This is the operating face of an indoor switch, behind a cabinet cut-out of 135 x 345 whose centre lies 19 in front of the shafts and 16 above the lower one. Two handle sockets of 40 diameter come through, 105 apart, one above the other; position flags turn behind the face and show 40 in front of each shaft. Two braces end 96 in front of the shafts and 37.5 behind the face, 149 above and 37 below the lower shaft. Forward past them run a door bolt (4 x 20, 33.5 to 37.5 behind the face, level with the lower shaft) and a lock slide (3 x 22, 14.5 to 17.5 behind it, 41 higher). An M4 screw, 17.5 behind the face and level with the lower shaft, holds the door bolt's guide. Besides the braces, two standoffs and a stay hold the panel by four M6 studs welded to its back. The standoffs' studs lie 39 to the rear of the shafts and 181 above the lower one, and 18 to the rear and 71 below; the stay's lie 45 to the rear, 72 and 124 above. A catch's stud on the back, 63 in front of the lower shaft and 20 above it, takes 5.2 kN during a fault, parallel to the panel and 8 behind its face. 1,200 a year.

Everything the panel must meet lies in two planes, the face and the braces' ends, so one sheet with one fold does it. I cut it from 3 mm S355MC by laser, fold it round an inside radius of 2, which this grade takes, weld on what its back carries and powder coat it; 1,200 a year don't pay for a press tool.

The face is 159 x 368 and overlaps the cut-out by 12.5 at the front edge and 11.5 at the others. The sockets pass through holes of 41, so they turn without rubbing, and 18 mm windows show the flags.

The flange goes back 51 along the front edge and stiffens the sheet. Two 9 mm holes take the braces' M8 bolts with room to adjust. Slots let through what runs forward: 15 x 24 leaves the door bolt loose, and 3.6 x 22.6 guides the lock slide closely.

The catch's load is too much for a sheet of 2 mm DC01. Spread by a welded foot of 35, it is 5,200 / (35 x 2) = 74 MPa in the sheet's plane. But it acts 7 behind the sheet's middle and also tilts the foot, with 5,200 x 7 = 36,400 Nmm. At the foot's edge that bends the sheet with up to 36,400 / (π x 35) = 331 Nmm on each millimetre, or 6 x 331 / 2² = 497 MPa. Even if the sheet were clamped all round as near as the flange, it would be about 300, and DC01 yields at 280 at the most.

So the sheet is 3 mm S355MC. The extra millimetre lies on its outside, in front of the face that the brief counts from, so that all behind it keeps its place. The fascia glued on it moves out by 1, and the cabinet's designer is asked for that room behind the cut-out. The load then acts 7.5 behind the sheet's middle, and the foot's edge sees 6 x 39,000 / (π x 35 x 3²) = 236 MPa from the tilt and 50 in the plane, against a yield of 355. Both sums leave out the lower window, whose edge is only 4 from the foot's and raises the stress there, so a fault test must still prove it.

The model, in build123d:

```python
"""Panel. x = 0 is the face that the brief counts from and -y is the front; the lower shaft, EARTH, lies at y = -64 and z = 228."""

import math
from build123d import *

X, Y, Z = Vector(1, 0, 0), Vector(0, 1, 0), Vector(0, 0, 1)
CUT = Mode.SUBTRACT
SIDES = (-1, 1)


def polar(radius, angle, centre=(0, 0)):
    """(y, z) at a radius and an angle about a shaft."""
    return centre[0] - radius * math.cos(math.radians(angle)), centre[1] + radius * math.sin(math.radians(angle))


SHEET = 3
MAIN, SHAFT_PITCH = (-64, 333), 105
EARTH = (MAIN[0], MAIN[1] - SHAFT_PITCH)
PANEL_X = 493.5
PANEL_T = 3  # S355MC, for the catch's load
PANEL_PROUD = 1  # of the sheet, in front of x = 0, so that all behind it keeps its place
PANEL_BEND = 2  # inside; a wider fold would lift the catch's spring off the flange
PANEL_FLANGE = 50
PANEL_Y = (-163, -4)
PANEL_Z = (60, 428)
SOCKET_D = 40
WINDOW_R = 40
WINDOW_D = 18
BRACE_Z = (191, 377)
BRACE_BOLT_X = 456
BOLT_X = 456
GUIDE_SCREW_X = 476
SLIDE_X = 476
SLIDE = (-114, 269)


def level(z=0):
    return Plane.XY.offset(z)


def outline(plane, points):
    """A polygon; a third number rounds that corner."""
    with BuildSketch(plane) as sketch:
        Polygon(*[p[:2] for p in points], align=None)
        for p in points:
            if len(p) > 2:
                fillet(sketch.vertices().sort_by_distance((*p[:2], 0))[0], p[2])
    return sketch.sketch


def strip(plane, points, thickness):
    """The section of a bent strip along its middle line; the inside radius is a third number, or one thickness."""
    ways = [(Vector(b[:2]) - Vector(a[:2])).normalized() for a, b in zip(points, points[1:])]
    edges = {-1: [], 1: []}
    for p, before, after in zip(points, ways[:1] + ways, ways + ways[-1:]):
        mitre = Z.cross(before + after) / (1 + before.dot(after))
        turn = before.cross(after).Z
        for s in SIDES:
            corner = Vector(p[:2]) + mitre * s * thickness / 2
            radius = (p[2] if len(p) > 2 else thickness) + thickness * (s * turn < 0)
            edges[s].append((corner.X, corner.Y, radius) if abs(turn) > 1e-6 else (corner.X, corner.Y))
    return outline(plane, edges[-1] + edges[1][::-1])


def both(half, middle=0):
    return middle - half, middle + half


def block(xs, ys, zs, mode=Mode.ADD):
    with Locations([tuple(sum(span) / 2 for span in (xs, ys, zs))]):
        Box(*[abs(b - a) for a, b in (xs, ys, zs)], mode=mode)


def boss(d, starts, way, length, mode=Mode.ADD):
    with Locations([Plane(start, z_dir=way) for start in starts]):
        Cylinder(d / 2, length, align=(Align.CENTER, Align.CENTER, Align.MIN), mode=mode)


def drill(d, starts, way, length):
    boss(d, starts, way, length, CUT)


def bore(d, *centres):
    """Holes right through, parallel to the shafts."""
    drill(d, [(-600, *centre) for centre in centres], X, 1200)


def panel_openings():
    bore(SOCKET_D + 1, MAIN, EARTH)
    bore(WINDOW_D, polar(WINDOW_R, 0, MAIN), polar(WINDOW_R, 0, EARTH))


middle, near = PANEL_T / 2, PANEL_Y[0]
with BuildPart() as panel:
    extrude(strip(level(PANEL_Z[0]), [(-PANEL_FLANGE, near + middle), (PANEL_PROUD - middle, near + middle, PANEL_BEND), (PANEL_PROUD - middle, PANEL_Y[1])], PANEL_T), PANEL_Z[1] - PANEL_Z[0])
    panel_openings()
    drill(9, [(BRACE_BOLT_X - PANEL_X, near, z) for z in BRACE_Z], Y, PANEL_T)
    drill(10, [(BRACE_BOLT_X - PANEL_X, near, BRACE_Z[0] - 36)], Y, PANEL_T)
    drill(4.5, [(GUIDE_SCREW_X - PANEL_X, near, EARTH[1])], Y, PANEL_T)
    block((BOLT_X - 9 - PANEL_X, BOLT_X + 6 - PANEL_X), (near, near + PANEL_T), both(12, EARTH[1]), CUT)
    block(both(1.8, SLIDE_X + SHEET / 2 - PANEL_X), (near, near + PANEL_T), both(11.3, SLIDE[1]), CUT)

result = panel.part
```
